Depths run from the face that seats on the damper's head.
- Closes a stepped hole in the head, sealed by a 19 x 2 mm O-ring, and meters oil from cylinder to reservoir.
- Hole: 22.2 mm smooth to 4 mm deep, M22 x 1 to 14 mm, 20 mm bore from 21.7 mm to its floor at 37.5 mm. Oil enters at 29.5 mm and leaves at 17.5 mm.
- Carries a ported plate with a 7 mm hub bore, from 21.1 to 33.8 mm, held by a 0.7 mm E-clip DIN 6799-6. Above the plate are a washer of 9.2 mm bore and a 12 mm spring that ends at 12.5 mm.
- Holds an adjusting needle: 3 mm seat at 20 mm, M6 x 0.5 thread, 6.9 mm shank with a 4.5 x 1.5 mm O-ring, 7.9 mm head above the face. A DIN 7993 B8 ring retains it, and an M4 ball plunger 3 mm above the face clicks it.
- 60 bar; 20,000 a year.

Nearly everything here is round and on one axis, so it is turned from 6061-T6 bar. The hexagon is then milled, the cross holes drilled and the outside anodised.

Oil rises through a 3 mm bore to the seat, passes the needle and leaves by a 3 mm cross hole at 17.5 mm, level with the outlet. The 9 mm neck around it guides washer and spring, and its lower shoulder stops the plate. A 6.95 mm stem carries the plate's hub and the clip.

The O-ring groove lies just under the 29 mm flange, in the smooth part of the hole. Pressure lifts the body with at most 6 × 387 mm² = 2.3 kN, on 8.5 mm of engaged M22 thread. A 25 mm hexagon, 3 mm high, takes the spanner.

The needle's bore is 8 mm above the face and 7 mm below it. The needle's O-ring therefore passes the plunger's hole without touching it.

CAD program (CadQuery, mm):

```python
"""Valve body."""

import math
import cadquery as cq

EDGE = 0.2
LEAD_IN, LEAD_ANGLE = 0.5, 30  # at the mouth of the bore that takes the needle's O-ring
LEAD_L = LEAD_IN / math.tan(math.radians(LEAD_ANGLE))
JET_BORE = 3
PLUNGER_D = 4
VALVE_THREAD_D = 22
VALVE_D = 29
VALVE_AF = 25
VALVE_HEX_Z = 4.5
VALVE_TOP = 7.5
STEM_D, STEM_Z, NECK_D, NECK_Z, NECK_TOP, CROSS_D, CROSS_Z = 7, -36, 9, -21, -12.5, 3, -17.5
VALVE_GROOVE = (19, -3.5, -0.8)
CLIP_GROOVE = (6, -34.5, -33.75)
ADJUSTER_BORE = 8
ADJUSTER_THREAD_D = 6
ADJUSTER_PITCH = 0.5
ADJUSTER_BORE_Z, ADJUSTER_THREAD_Z, VALVE_SEAT_Z, VALVE_DETENT_Z = 0, -15.5, -20, 3
GLAND_D, GLAND_Z = 7, -6.5  # narrower, so that the needle's O-ring passes the detent's hole
SMALL_GROOVE = (8.8, 5.7, 6.6)


def cylinder(d, z0, z1):
    return cq.Workplane("XY", origin=(0, 0, z0)).circle(d / 2).extrude(z1 - z0)


def lead_in(d, z):
    """The cone at z that guides a seal down into a bore."""
    return cq.Workplane(obj=cq.Solid.makeCone(d / 2, d / 2 + LEAD_IN, LEAD_L, pnt=cq.Vector(0, 0, z - LEAD_L)))


def groove(d, z0, z1):
    return cq.Workplane("XY", origin=(0, 0, z0)).circle(VALVE_D).circle(d / 2).extrude(z1 - z0)


# the stepped outside
valve = (
    cylinder(STEM_D - 0.05, STEM_Z, NECK_Z).faces("<Z").edges().chamfer(EDGE)
    .union(cylinder(NECK_D, NECK_Z, NECK_TOP).faces("<Z").edges().chamfer(EDGE))
    .union(cylinder(VALVE_THREAD_D, NECK_TOP, 0).faces("<Z").edges().chamfer(EDGE))
    .union(cylinder(VALVE_D, 0, VALVE_TOP).edges("%CIRCLE").chamfer(EDGE))
    .cut(groove(*VALVE_GROOVE))
    .cut(groove(*CLIP_GROOVE))
)

# the hexagon
valve = valve.cut(
    cq.Workplane("XY", origin=(0, 0, VALVE_HEX_Z))
    .circle(VALVE_D)
    .polygon(6, VALVE_AF / math.cos(math.radians(30)))
    .extrude(VALVE_TOP)
)

# the bores
valve = (
    valve.cut(cylinder(JET_BORE, STEM_Z - 1, VALVE_TOP))
    .cut(cylinder(ADJUSTER_THREAD_D - ADJUSTER_PITCH, VALVE_SEAT_Z, VALVE_TOP))
    .cut(cylinder(ADJUSTER_THREAD_D, ADJUSTER_THREAD_Z, VALVE_TOP))
    .cut(cylinder(GLAND_D, GLAND_Z, VALVE_TOP))
    .cut(cylinder(ADJUSTER_BORE, ADJUSTER_BORE_Z, VALVE_TOP))
    .cut(lead_in(GLAND_D, ADJUSTER_BORE_Z))
    .cut(cylinder(*SMALL_GROOVE))
)

# the cross hole and the detent's hole
valve = (
    valve.cut(cq.Workplane("YZ", origin=(0, 0, CROSS_Z)).circle(CROSS_D / 2).extrude(VALVE_D, both=True))
    .cut(cq.Workplane("YZ", origin=(0, 0, VALVE_DETENT_Z)).circle(PLUNGER_D / 2).extrude(VALVE_D))
)

result = valve
```
